A motor's rotor core is built from three packs of sheets, each 22 mm long, pressed onto one shaft. We need the sheet.

The shaft is 34.04 mm across, with one straight key, 4 mm wide, that stands up to 18.5 mm from the axis. Each pack carries eight magnets, glued on: arcs of 37° with an inside radius of 31.02 mm, evenly spaced, whose places must come from the core itself. Neighbouring packs must be 5° out of step, to cancel cogging. Outside the core the magnets are 3 mm thick, and nothing else may reach beyond them.

Inertia should be low, and we would rather pay for the tooling of one shape than of three. Peak torque is 26 Nm. Yearly need: 1.58 million sheets.

One die has to serve all three packs, so the stagger is in the bore. It has three key notches, at 0°, 130° and 260°. Since 130° is three pole pitches of 45° less 5°, a pack that takes the key in the next notch has its magnets 5° out of step.

Sheets are stamped from 0.5 mm M400-50A in a progressive die, 44 to a pack. The 34 mm bore gives 0.04 mm of interference on the shaft. Notches reach 18.8 mm from the axis, so the key does not touch their floor.

The rim is 62 mm across and has eight ribs, 0.8 mm high and 4.1 mm wide. They fill the 8° between magnets with 0.1 mm of play on each side, so no gluing jig has to set the angle, and they stay well below the magnets' 3 mm.

Eight 8 mm holes save inertia. They lie under the middle of each magnet, where the flux parts to both sides and the least runs across.

The part in CadQuery (millimetres):

```python
"""Rotor lamination."""

import math
import cadquery as cq

PLAY = 0.04
SHEET = 0.5
CORE_SEAT_D = 34
POLES = 8
MAGNET_ROWS = 3
MAGNET_ARC = 37
STAGGER = 5
CORE_D = 62
CORE_HOLE_D = 8
CORE_HOLE_PCD = 47
RIB_HIGH, RIB_PLAY = 0.8, 0.1
CORE_KEY = (4, 4, 63)
CORE_NOTCH_DEEP = 1.8
POLE_PITCH = 360 / POLES
PACK_TURNS = [(row - 1) * (3 * POLE_PITCH - STAGGER) for row in range(MAGNET_ROWS)]  # each pack takes the key in another of its three notches


def lean(length, degrees):
    return length * math.tan(math.radians(degrees))


rib = 2 * lean(CORE_D / 2, (POLE_PITCH - MAGNET_ARC) / 2) - 2 * RIB_PLAY

# a rib between each two magnets places them
ribs = (
    cq.Workplane("XY")
    .polarArray(CORE_D / 2, 0, 360, POLES)
    .rect(2 * RIB_HIGH, rib)
    .extrude(SHEET)
    .edges("|Z")
    .fillet(0.3)
)

holes = (
    cq.Workplane("XY")
    .polarArray(CORE_HOLE_PCD / 2, POLE_PITCH / 2, 360, POLES)
    .circle(CORE_HOLE_D / 2)
    .extrude(SHEET)
)

notches = (
    cq.Workplane("XY")
    .polarArray(CORE_SEAT_D / 2, 90 - PACK_TURNS[-1], PACK_TURNS[-1] - PACK_TURNS[0], MAGNET_ROWS)
    .rect(2 * CORE_NOTCH_DEEP, CORE_KEY[0] + PLAY)
    .extrude(SHEET)
    .edges("|Z")
    .fillet(0.25)
)

lamination = (
    cq.Workplane("XY")
    .circle(CORE_D / 2)
    .circle(CORE_SEAT_D / 2)
    .extrude(SHEET)
    .union(ribs)
    .cut(holes)
    .cut(notches)
)

result = lamination
```
